This part holds up the front of a toy robot's battery box, one on each side, and ties it to the frame. Take the eye carrier's pin as datum; it needs a 4.9 mm hole.

- 16 mm above: the box's cross axle stub, 4.8 mm over arms of 1.8, which must not turn.
- 16 mm below: two friction pins to the frame rail, 32 and 48 mm behind, and a cross axle that passes through 24 mm behind.

All axes are parallel. The layer is 8 mm thick. In it, a post fills the space below the datum up to 12.3 mm under it and 4 mm behind it. The box begins 8.5 mm behind the datum, with its underside 3 mm below it. A rear post stands 76 mm behind.

A child pressing on the box puts 18 N downward on the stub. Yearly need: 60,000.

The box blocks the way straight back and the post blocks the way straight down, so the beam has to run between them. It stands upright for three holes, drops at 45 degrees, then runs level for seven holes, 16 mm below the datum.

The top hole is a cross, which grips the box's stub and keeps it from turning. The level arm has six round holes and ends in another cross.

The hole at the first rail pin sees 18 N x 32 mm = 576 N·mm on about 44 mm³, or 13 MPa. The thin walls beside the slot see more, about 18 MPa by estimate. Moulded ABS carries both.

The diagonal does not fit the 8 mm grid, so it gets one slot, 4.9 mm wide and 11.5 mm long, instead of holes. The slot also keeps the walls there thin and even. Pockets do the same between the holes of the straight arms.

CAD program (FreeCAD, mm):

```python
"""Bracket. Double-bent beam: three holes upright, a slotted diagonal, seven holes level."""

import math
import FreeCAD as App
import Part
from FreeCAD import Vector

PITCH = 8
BEAM_W = 7.4
BEAM_T = 7.8
HOLE = 4.9
CBORE = 6.2
CBORE_H = 0.8
TUBE = 7.2  # the wall round a pin hole, between the pockets
POCKET_W_BENT = 4.6
POCKET_H = 3.0
AXLE = 4.8
ARM = 1.8
AXLE_LEAD = 1.2
GRIP = 0.04  # interference of the stiffer and the smaller fits
PLAY = 0.2  # clearance of the system's running fits
DRAFT = 1
DRAFT_FINE = 0.6  # in bores and on deep cores
BRACKET_SLOT = 6.6
TAPER = math.tan(math.radians(DRAFT_FINE))
SLOPE = math.tan(math.radians(DRAFT))
SIDES = (1, -1)


def line(a, b):
    return Part.LineSegment(a, b).toShape()


def arc(a, b, c):
    return Part.Arc(a, b, c).toShape()


def cross(arm, across, z):
    """Section of the system's cross axle, or of a hole for it."""
    a, r = arm / 2, across / 2
    q = math.sqrt(r**2 - a**2)
    edges = []
    for dx, dy in ((1, 0), (0, 1), (-1, 0), (0, -1)):
        tip = [Vector(x * dx - y * dy, x * dy + y * dx, z) for x, y in ((q, -a), (r, 0), (q, a), (a, a), (a, q))]
        edges += [arc(*tip[:3]), line(tip[2], tip[3]), line(tip[3], tip[4])]
    return Part.Wire(edges)


def cross_room():
    """The room of a cross hole through a beam: its middle grips lightly all round and leaves the frame no play; it widens toward both mouths."""
    arm, across = ARM - GRIP / 2, AXLE - GRIP
    land = BEAM_T / 2 - AXLE_LEAD
    lead = 2 * AXLE_LEAD * math.tan(math.radians(3 * DRAFT))
    sections = [
        cross(arm + lead, across + lead, -BEAM_T / 2),
        cross(arm, across, -land),
        cross(arm, across, land),
        cross(arm + lead, across + lead, BEAM_T / 2),
    ]
    return Part.makeLoft(sections, True, True)


def pin_hole():
    """The room of a pin hole along z, drafted from the middle and counterbored."""
    seat = BEAM_T / 2 - CBORE_H
    cones = []
    for s in SIDES:
        up = Vector(0, 0, s)
        cones.append(Part.makeCone(HOLE / 2, HOLE / 2 + TAPER * seat, seat, Vector(0, 0, 0), up))
        cones.append(Part.makeCone(CBORE / 2 - 2 * TAPER, CBORE / 2, CBORE_H + PLAY, up * seat, up))
    return cones[0].multiFuse(cones[1:])


def row(count, start=(0, 0)):
    return [(start[0] + PITCH * n, start[1]) for n in range(count)]


def slot(length, width, z):
    """Slot along x, its length taken between the centres of its ends."""
    h, r = length / 2, width / 2
    return Part.Wire([
        line(Vector(-h, -r, z), Vector(h, -r, z)),
        arc(Vector(h, -r, z), Vector(h + r, 0, z), Vector(h, r, z)),
        line(Vector(h, r, z), Vector(-h, r, z)),
        arc(Vector(-h, r, z), Vector(-h - r, 0, z), Vector(-h, -r, z)),
    ])


def pocket(inset, z):
    """Outline of a pocket between two neighbouring holes along x."""
    w, r, c = POCKET_W_BENT / 2 - inset, TUBE / 2 + inset, PITCH / 2
    x = c - math.sqrt(r**2 - w**2)
    return Part.Wire([
        line(Vector(-x, -w, z), Vector(x, -w, z)),
        arc(Vector(x, -w, z), Vector(c - r, 0, z), Vector(x, w, z)),
        line(Vector(x, w, z), Vector(-x, w, z)),
        arc(Vector(-x, w, z), Vector(r - c, 0, z), Vector(-x, -w, z)),
    ])


top, knee, end = (0, 2 * PITCH), (2 * PITCH, -2 * PITCH), (8 * PITCH, -2 * PITCH)


def outline(r, z):
    """Outline of the three arms, r to each side of their centre lines."""
    def rim(centre, angle):
        a = math.radians(angle)
        return Vector(centre[0] + r * math.cos(a), centre[1] + r * math.sin(a), z)

    bend = r * math.tan(math.radians(22.5))
    inner_knee = Vector(knee[0] + bend, knee[1] + r, z)
    inner_bend = Vector(r, bend, z)
    return Part.Wire([
        arc(rim(top, 0), rim(top, 90), rim(top, 180)),
        line(rim(top, 180), rim((0, 0), 180)),
        arc(rim((0, 0), 180), rim((0, 0), 202.5), rim((0, 0), 225)),
        line(rim((0, 0), 225), rim(knee, 225)),
        arc(rim(knee, 225), rim(knee, 247.5), rim(knee, 270)),
        line(rim(knee, 270), rim(end, 270)),
        arc(rim(end, 270), rim(end, 0), rim(end, 90)),
        line(rim(end, 90), inner_knee),
        line(inner_knee, inner_bend),
        line(inner_bend, rim(top, 0)),
    ])


def beam(holes, crosses):
    """Arms with round ends, their pin holes and cross holes, and a pocket in both faces between neighbours."""
    half = BEAM_T / 2
    narrow = BEAM_W / 2 - half * SLOPE
    part = Part.makeLoft([outline(narrow, -half), outline(BEAM_W / 2, 0), outline(narrow, half)], True, True)

    places = [(x, y, 90) for x, y in ((0, PITCH / 2), (0, 3 * PITCH / 2))]
    places += [(x, y, 0) for x, y in row(6, (knee[0] + PITCH / 2, knee[1]))]
    cores = []
    for s in SIDES:
        core = Part.makeLoft([pocket(0, s * half), pocket(POCKET_H * SLOPE, s * (half - POCKET_H))], True, True)
        for x, y, angle in places:
            place = App.Placement(Vector(x, y, 0), App.Rotation(Vector(0, 0, 1), angle))
            cores.append(core.transformed(place.toMatrix()))
    part = part.cut(cores)

    room = pin_hole()
    part = part.cut([room.translated(Vector(x, y, 0)) for x, y in holes])
    room = cross_room()
    return part.cut([room.translated(Vector(x, y, 0)) for x, y in crosses])


part = beam([(0, 0), (0, PITCH), *row(6, knee)], [top, end])
diagonal = App.Placement(Vector(PITCH, -PITCH, 0), App.Rotation(Vector(0, 0, 1), -45))
for level, width, depth in ((0, HOLE, BEAM_T), (BEAM_T / 2, CBORE, CBORE_H), (-BEAM_T / 2, CBORE, CBORE_H)):
    wide = width + 2 * depth * SLOPE
    sections = [
        slot(BRACKET_SLOT, wide, level - depth),
        slot(BRACKET_SLOT, width, level),
        slot(BRACKET_SLOT, wide, level + depth),
    ]
    part = part.cut(Part.makeLoft(sections, True, True).transformed(diagonal.toMatrix()))

result = part
Part.show(result)
```
